- A metallic blue trim that frames the visor of a desk figure's helmet and forms its two ears.
- Datum in mm: helmet centre. First angle round the fore-aft axis from the ear line, second from straight ahead.
- Helmet: ball of radius 51.5, with flats at x ±49.4 under the ears.
- Visor: ball of radius 48.8. Its edge runs at (90°, 64.8°), (60°, 68.8°), (−45°, 57.8°) and (−90°, 44.8°), and ends 9.15 ahead of the seam at the ears. It must be covered and held down.
- Holes in the helmet just outside that edge, parallel to the fore-aft axis: about 2.3 across, at 62 and 118° round, 46.6 from that axis, and at −58 and −122° round, 38.9 from it.
- Ear discs: 17.7 across, standing on the flats, rim 6.8 high.
- 10 N pull; indoors; 100,000 a year.

One piece from ear to ear keeps the frame true to the visor, where separate bows would leave a joint at each ear. So two bows, above and below, run into a round boss at each ear, with a 1 mm blend.

The bow is 8.2 mm wide. It laps the visor by about 3.5 mm and the helmet by about 4.7 mm, and its underside keeps the helmet's radius forward to a lip about 2.4 mm wide, which lies on the visor and traps its edge. It stands 2.7 mm above the helmet, with well-rounded corners.

Each ear is 28 mm across with an 18.1 mm bore, which leaves the disc 0.2 to 0.3 mm all round. The discs' rims end level with the bosses. The bore is about 2 mm long; further in it opens into the ear's hollow.

Four 2 mm pegs point straight back into the helmet's holes. They are rooted in the lip and the bow above it, and place the rim while its glue sets. It is ABS, injection moulded and painted; the ears need two slides each, because their bores and hollows run sideways: one draws outward from the bore, the other inward from the hollow.

A solid rim would be 5.3 mm deep over the visor and about 5 mm thick round the ears' bores, where ABS should stay below about 3.5 mm, so it would sink and the paint would show it. The step behind the lip leaves the bows 2.7 mm thick, and the ears are hollowed from inside to a 2 mm wall. The rim is thickest where the bows run into the ears, at about 3 mm.

The part in CadQuery (millimetres):

```python
"""Visor rim."""

import math
import cadquery as cq

FRONT, REAR = -1, 1
HANDS = (1, -1)  # the figure's left side, then its right
DRAFT = 1.0
POST_DRAFT = 0.8
SLOPE = math.tan(math.radians(DRAFT))
HELMET_R = 51.5
VISOR_R = 48.8
RIM_PATH = [(-90, 45.5), (-60, 51), (-45, 58.5), (-30, 68), (-15, 77), (0, 82), (20, 81), (40, 75.5), (60, 69.5), (90, 65.5)]  # degrees round the y axis, and from the front
RIM_WIDE, RIM_CREST, RIM_EDGE = 8.2, 54.2, 3.3
RIM_LIP = -2  # degrees from the rim's middle to the back of the lip that lies on the visor
VISOR_EDGE = -0.7
VISOR_END = -9.15
RIM_PEGS, RIM_PEG = (62, 118, -58, -122), (2, 5)
EAR_FLAT = 49.4
EAR_R = 14
EAR_X = 56.2
EAR_WALL = 2  # the ears are hollow, so that they don't sink
DISC_D = 17.7
EAR_ROOT, RIM_BLEND = 36, 1  # x at which the ear's boss starts, inside the helmet; where the rim's bows run into it


def ball(radius):
    """A sphere with its poles on the y axis."""
    return cq.Workplane(cq.Plane((0, 0, 0), (0, 0, -1), (0, 1, 0))).sphere(radius)


def beyond(point, normal):
    """All that lies on the side of a plane to which its normal points."""
    return cq.Workplane(cq.Plane(point, normal=normal)).box(400, 400, 200, centered=(True, True, False))


def past(y, side):
    return beyond((0, y, 0), (0, side, 0))


def post(x, z, tip, root, d, draft=POST_DRAFT):
    """A round post along y: d across at its tip, and wider toward its root."""
    high = abs(root - tip)
    return cq.Solid.makeCone(d / 2, d / 2 + high * math.tan(math.radians(draft)), high, cq.Vector(x, tip, z), cq.Vector(0, root - tip, 0))


def rim_way(turn, more=0.0):
    """The direction from the helmet's centre to the middle of the rim, so many degrees round the y axis; more moves it toward the seam."""
    side, turn = (1, turn) if abs(turn) <= 90 else (-1, math.copysign(180, turn) - turn)
    rows = [(-180 - RIM_PATH[1][0], RIM_PATH[1][1]), *RIM_PATH, (180 - RIM_PATH[-2][0], RIM_PATH[-2][1])]
    k = next(k for k in range(1, len(rows) - 2) if turn <= rows[k + 1][0])
    (a, p), (b, q) = rows[k], rows[k + 1]
    rates = [(rows[i + 1][1] - rows[i - 1][1]) / (rows[i + 1][0] - rows[i - 1][0]) * (b - a) for i in (k, k + 1)]
    t = (turn - a) / (b - a)
    open_by = math.radians(more + (1 + 2 * t) * (1 - t) ** 2 * p + t * (1 - t) ** 2 * rates[0] + t * t * (3 - 2 * t) * q + t * t * (t - 1) * rates[1])
    return cq.Vector(side * math.sin(open_by) * math.cos(math.radians(turn)), -math.cos(open_by), math.sin(open_by) * math.sin(math.radians(turn)))


def visor_zone(more, y):
    """The visor's opening seen from the side and drawn across the helmet: it follows the rim, and ends at y by the ears."""
    points = [(way.y, way.z) for way in (rim_way(turn, more) * VISOR_R for turn in (-90, -45, -20, 0, 25, 50, 90))]
    low, high = (points[0][0] - 12, points[0][1] - 9), (points[-1][0] - 6, points[-1][1] + 12)
    return (
        cq.Workplane("YZ")
        .spline([low, *points, high])
        .lineTo(high[0], 90)
        .lineTo(-90, 90)
        .lineTo(-90, -90)
        .lineTo(low[0], -90)
        .close()
        .extrude(90, both=True)
        .cut(past(y, REAR))
    )


def side_flats(x, side):
    """What lies outside a pair of drafted flats, such as those under the ears."""
    return [beyond((hand * x, 0, 0), (hand, side * SLOPE, 0)) for hand in HANDS]


def rim_pegs():
    """The pegs behind the rim."""
    ways = [rim_way(turn, VISOR_EDGE) * (VISOR_R + 1.3) for turn in RIM_PEGS]
    return [post(way.x, way.z, way.y + RIM_PEG[1], way.y - 3, RIM_PEG[0]) for way in ways]


def rim_bead(first, last):
    """One bow of the rim, from ear to ear."""
    section = cq.Workplane().rect(9, RIM_WIDE).val()
    section = section.fillet2D(RIM_EDGE, section.Vertices())
    sections = []
    for k in range(17):
        turn = first + (last - first) * k / 16
        way, along = rim_way(turn), rim_way(turn + 0.5) - rim_way(turn - 0.5)
        sections.append(section.moved(cq.Location(cq.Plane(way * (RIM_CREST - 4.5), way, along))))
    return cq.Solid.makeLoft(sections)


def ear_boss(hand, sunk=0.0):
    crest, flank = (hand * (EAR_X - sunk), DISC_D / 2 + 0.8 - sunk / 2), (hand * (EAR_FLAT + 1), EAR_R - sunk)
    return (
        cq.Workplane("XZ")
        .moveTo(hand * EAR_ROOT, 0)
        .lineTo(hand * EAR_ROOT, EAR_R - sunk)
        .lineTo(*flank)
        .tangentArcPoint(crest, relative=False)
        .lineTo(crest[0], 0)
        .close()
        .revolve(360, (0, 0, 0), (1, 0, 0))
    )


def rim_seat():
    """The helmet and the visor that the rim lies on, and the room behind its lip."""
    seat = ball(HELMET_R + 0.04).union(cq.Workplane(origin=(-60, -1, -15)).box(120, 30, 30, centered=False))
    for waste in [*side_flats(EAR_FLAT + 0.06, FRONT), visor_zone(RIM_LIP, VISOR_END + 0.05)]:
        seat = seat.cut(waste)
    return seat.union(ball(VISOR_R + 0.08))


def ear_bores():
    return [cq.Solid.makeCone(DISC_D / 2 + 0.1, DISC_D / 2 + 0.1 + 10 * SLOPE, 10, cq.Vector(hand * (EAR_FLAT - 1), 0, 0), cq.Vector(hand, 0, 0)) for hand in HANDS]


ears, bows = [ear_boss(hand) for hand in HANDS], [rim_bead(9, 171), rim_bead(-176, -4)]
skins = [cq.Compound.makeCompound([shell for shape in shapes for shell in shape.Shells()]) for shapes in ([ear.val() for ear in ears], bows)]


def on_both_skins(edge):
    middle = cq.Vertex.makeVertex(*edge.positionAt(0.5).toTuple())
    return all(skin.distance(middle) < 0.001 for skin in skins)


rim = ears[0].union(ears[1]).union(cq.Workplane().newObject(bows))
rim = rim.edges().filter(on_both_skins).fillet(RIM_BLEND)
rim = rim.cut(rim_seat())
for hand in HANDS:
    rim = rim.cut(ear_boss(hand, EAR_WALL))  # the ears' hollows, by slides that draw inward
for peg in rim_pegs():
    rim = rim.union(peg)
for bore in ear_bores():
    rim = rim.cut(bore)

result = rim
```
